An uncrewed boat of up to 125 kg, with 50 kg of payload, must roll upright after a capsize without power. This arch over its stern does that, and carries sensors.

Datum: midway between its feet, x aft, z up. The feet meet deck sides at y ±352 that lean in 14 degrees and each close in by 2 degrees toward the stern, with M6 screws from inside at (aft, up) −57, 18 and 58 at 0, and −27 and 38 at 40. Cables leave by an 18 mm hole 19 mm ahead of each foot's centre. A camera stack's shaped foot sits at x 26, z 806, on three M6 screws, one 27 mm aft of that spot and two 13.5 mm ahead of it at y ±24, round a 30 mm cable hole. Four aerials stand at z 746: x −46, y ±247 and x 63, y ±237. Each has a 17 mm cable hole and two M4 screws, 23 mm up and down the slope from it. Beneath, an antenna reaches z 331 on the centre line and a camera z 390 at y 170. Keep within 1.2 m width. Sea and sun; 12 a year.

Upside down, the boat must rest on something high that will not let it lie still. A hollow arch gives that buoyancy, about 64 litres, and carries the sensors too.

Rotomoulding makes it in one closed piece, with no seam to leak. The material is a rotomoulding grade of nylon 12, which takes paint and glue and swells only a little in water. Rigid PVC does not swell, but it scorches close to its melting heat and is hardly ever rotomoulded; the PVC that is commonly moulded so is a soft plastisol. The wall is 3 mm, for roughly 4.6 kg, where rigid PVC would take over 6 kg. Nylon 12 is at best half as stiff as rigid PVC, so the first arch must keep its shape in a capsize trial with the payload aboard before more are moulded.

The section is a foil, 318 mm fore and aft, so wind and sea pass easily. Its inner face swells: 135 mm thick at the crown, 171 mm at the shoulders, slimmer in the legs. Volume thus sits high, where it rolls the boat, and the arch is 1.03 m wide.

The mould parts fore and aft. The trailing edge grows from 8.5 to 14 mm radius toward the feet so that powder fills it, and the feet's edges are rounded.

Cables run inside. Holes for closed rivet nuts and bungs are drilled in a jig, so every opening can be shut. Paint covers the outside.

CAD program (CadQuery, mm):

```python
"""Arch, rotomoulded in nylon 12 and drawn at its place in the boat: x runs aft from the bow, port is -y and z rises from the keel's underside. The brief's datum is at (3272, 0, 634)."""

from math import asin, copysign, cos, degrees, radians, sin, tan
import cadquery as cq

SEAM_Z = 560
GASKET_GAP = 12
RAIL_H = 19
RAIL_W = 46
DECK_FOOT = SEAM_Z + GASKET_GAP / 2
DECK_RAIL = DECK_FOOT + RAIL_H
SHEER = [(170, 38), (700, 23), (1920, 10), (4400, 4.5), (13000, -2)]
SIDE_LEAN = 14
ARCH_X, ARCH_CHORD, ARCH_OVAL_Z, ARCH_WALL = 3145, 318, 1395, 3
ARCH_PATH = [(480, -60), (385, -104), (510, -150)]
ARCH_THICK, ARCH_THICK_AT, ARCH_NOSE_R, ARCH_TAIL_R, ARCH_LIFT = 47, 100, 14, 8.5, 5
ARCH_BELLY_AT, ARCH_BELLY = 160, {0: 88, 15: 100, 30: 118, 45: 124, 60: 116, 75: 96, 90: 70, 105: 56, 120: 48, 135: 34, 150: 20}
ARCH_FOOT_AT, ARCH_LEAD_X, ARCH_LEAD_D = (3272, 634), -19, 18
ARCH_SCREW_SPOTS = [(-57, 0), (18, 0), (58, 0), (-27, 40), (38, 40)]  # two rows in each foot: aft and up from its place
ARCH_FOOT_R = 5
ARCH_HEEL_R = {120: 10, 135: 14, 150: 14}  # the trailing edge thickens toward the feet so that the powder fills them
WHIPS = (3226, 28)
STUBS = (3335, 27)
WEDGE_SOLE_R = 530
WEDGE_SCREW = 23
WEDGE_HOLE = 17
RIVET_HOLES = {4: 6, 6: 9}
STACK_X = 3298
STACK_HOLE = 30
SADDLE_SCREWS = ((27, 0), (-13.5, 2.6), (-13.5, -2.6))


def bends(start, heading, arcs):
    """The centre, signed radius and both headings of each arc of a fair line, and the line's end."""
    (x, y), out = start, []
    for radius, to in arcs:
        r, a, b = copysign(radius, to - heading), radians(heading), radians(to)
        centre = (x - r * sin(a), y + r * cos(a))
        out.append((centre, r, a, b))
        x, y, heading = centre[0] + r * sin(b), centre[1] - r * cos(b), to
    return out, (x, y)


def along(start, heading, arcs, x):
    """Height and heading of a fair line at x; it runs straight on after its last arc."""
    parts, end = bends(start, heading, arcs)
    for (cx, cy), r, _, b in parts:
        if x <= cx + r * sin(b):
            a = asin((x - cx) / r)
            return cy - r * cos(a), degrees(a)
    return end[1] + (x - end[0]) * tan(radians(arcs[-1][1])), arcs[-1][1]


def sheer(x, inset=0):
    return along((inset, 0), 90, [(r - inset, to) for r, to in SHEER], x)


def shift(x, y, z):
    return cq.Location(cq.Vector(x, y, z))


def up(z):
    return shift(0, 0, z)


def turn(axis, angle):
    return cq.Location(cq.Vector(0, 0, 0), cq.Vector(*axis), angle)


FLIP = turn((1, 0, 0), 180)


def on_side(x, z, side):
    """A place on the deck's flat side aft (side -1 is port), z pointing out."""
    y, heading = sheer(x, RAIL_W + (z - DECK_RAIL) * tan(radians(SIDE_LEAN)))
    return shift(x, side * y, z) * turn((0, 0, 1), side * heading) * turn((1, 0, 0), -side * (90 - SIDE_LEAN))


ARCH_NOSE, ARCH_TAIL = cq.Vector(ARCH_NOSE_R, ARCH_NOSE_R + ARCH_LIFT), cq.Vector(ARCH_CHORD - ARCH_TAIL_R, ARCH_TAIL_R)
ARCH_PEAK = cq.Vector(ARCH_THICK_AT, ARCH_THICK)


def arch_hub(centre, r, peak=ARCH_PEAK):
    """The centre of the arc that runs from the foil's highest or deepest line, tangent to its nose or tail."""
    way = copysign(1, peak.y)
    run, drop = centre.x - peak.x, (peak.y - centre.y) * way - r
    return peak - cq.Vector(0, way * (r + (run ** 2 + drop ** 2) / (2 * drop)))


def in_arch(x, angle, out):
    """A point so many degrees down from the crown (negative to port), and so far out from the oval."""
    (y, z), r = next((c, -r) for c, r, _, b in bends((0, ARCH_OVAL_Z), 0, ARCH_PATH)[0] if radians(abs(angle)) <= -b)
    return cq.Vector(x, copysign(y + (r + out) * sin(radians(abs(angle))), angle), z + (r + out) * cos(radians(angle)))


def on_arch(x, angle):
    """A place on the arch's outer face, z pointing out and x uphill."""
    hub = arch_hub(ARCH_NOSE, ARCH_NOSE_R) if x < ARCH_X + ARCH_THICK_AT else arch_hub(ARCH_TAIL, ARCH_TAIL_R)
    slope = asin((x - ARCH_X - hub.x) / (ARCH_THICK - hub.y))
    normal = cq.Vector(sin(slope), cos(slope) * sin(radians(angle)), cos(slope) * cos(radians(angle)))
    origin = in_arch(x, angle, hub.y + (ARCH_THICK - hub.y) * cos(slope))
    return cq.Location(cq.Plane(origin, cq.Vector(0, 0, 1) - normal * normal.z, normal))


def cubic_arc(*points):
    """The arc through three points, as one cubic for lofting."""
    arc = cq.Edge.makeThreePointArc(*points)
    pull = 4 / 3 * arc.radius() * tan(arc.Length() / arc.radius() / 4)
    start, end = arc.startPoint(), arc.endPoint()
    return cq.Edge.makeBezier([start, start + arc.tangentAt(0) * pull, end - arc.tangentAt(1) * pull, end])


def arch_foil(belly, tail_r, inset):
    """The arch's section: x from the leading edge, y out from the oval."""
    def flank(centre, r, peak):
        hub = arch_hub(centre, r, peak)
        end, top, reach = (centre - hub).normalized(), (peak - hub).normalized(), (peak - hub).Length - inset
        return [hub + way.normalized() * reach for way in (end, end + top, top)]
    tail = cq.Vector(ARCH_CHORD - tail_r, tail_r)
    (fore, aft), (chin, heel) = ([flank(ARCH_NOSE, ARCH_NOSE_R, peak), flank(tail, tail_r, peak)] for peak in (ARCH_PEAK, cq.Vector(ARCH_BELLY_AT, -belly)))
    nose_tip, tail_tip = cq.Vector(inset, ARCH_NOSE.y), cq.Vector(ARCH_CHORD - inset, tail_r)
    arcs = [(chin[0], nose_tip, fore[0]), fore, aft[::-1], (aft[0], tail_tip, heel[0]), heel, chin[::-1]]
    return cq.Wire.assembleEdges([cubic_arc(*arc) for arc in arcs])


def arch_foot(side):
    return on_side(ARCH_X + ARCH_CHORD / 2, DECK_RAIL, side)


def arch_loft(inset):
    def section(angle):
        plane = cq.Plane(in_arch(ARCH_X, angle, 0), cq.Vector(1, 0, 0), cq.Vector(0, -cos(radians(angle)), sin(radians(angle))))
        return arch_foil(ARCH_BELLY[abs(angle)], ARCH_HEEL_R.get(abs(angle), ARCH_TAIL_R), inset).moved(cq.Location(plane))
    return cq.Solid.makeLoft([section(angle) for angle in sorted({side * angle for angle in ARCH_BELLY for side in (-1, 1)})])


def arch_body(inset):
    """The arch as a solid; its feet are cut to the deck's sides, and rounded."""
    body = cq.Workplane(obj=arch_loft(inset))
    for side in (-1, 1):
        body = body.cut(cq.Workplane(cq.Plane(arch_foot(side) * up(inset))).rect(600, 560).extrude(-250))
    return body.faces("%PLANE").edges().fillet(ARCH_FOOT_R - 0.75 * inset)  # the powder builds up in the corner


SIDES = (-1, 1)
ARCH_SOLES = [on_side(*ARCH_FOOT_AT, side) for side in SIDES]
ARCH_FEET = [sole * shift(x, -side * rise, 0) for side, sole in zip(SIDES, ARCH_SOLES) for x, rise in ARCH_SCREW_SPOTS]
ARCH_LEADS = [sole * shift(ARCH_LEAD_X, 0, 0) for sole in ARCH_SOLES]
WEDGES = [on_arch(x, side * angle) for x, angle in (WHIPS, STUBS) for side in SIDES]
WEDGE_FEET = [up(-WEDGE_SOLE_R) * turn((0, 1, 0), side * degrees(WEDGE_SCREW / WEDGE_SOLE_R)) * up(WEDGE_SOLE_R) for side in SIDES]
WEDGE_RIVETS = [wedge * p for wedge in WEDGES for p in WEDGE_FEET]
SADDLE_NUTS = [on_arch(STACK_X + dx, angle) for dx, angle in SADDLE_SCREWS]
CROWN_SEAL = shift(*on_arch(STACK_X, 0).toTuple()[0])
ARCH_RIVETS = [p * FLIP for p in ARCH_FEET] + SADDLE_NUTS
# place, diameter and depth
ARCH_HOLES = [*((p, RIVET_HOLES[6], 6.5) for p in ARCH_RIVETS), *((p, RIVET_HOLES[4], 6.5) for p in WEDGE_RIVETS),
              *((p * FLIP, ARCH_LEAD_D, 6) for p in ARCH_LEADS), *((p, WEDGE_HOLE, 7) for p in WEDGES), (CROWN_SEAL * up(1), STACK_HOLE, 15)]


def drill_cut(place, d, depth):
    """What the drill takes out."""
    tip = -depth - d / 2 * tan(radians(31)) * (d <= 25)
    outline = [(0, tip), (d / 2, -depth), (d / 2, 1.5), (0, 1.5)]
    return cq.Workplane("XZ").polyline(outline).close().revolve(360, (0, 0, 0), (0, 1, 0)).val().moved(place)


arch = (
    arch_body(0)
    .cut(arch_body(ARCH_WALL))
    .cut(cq.Workplane(obj=cq.Compound.makeCompound([drill_cut(*hole) for hole in ARCH_HOLES])))
)

result = arch
```
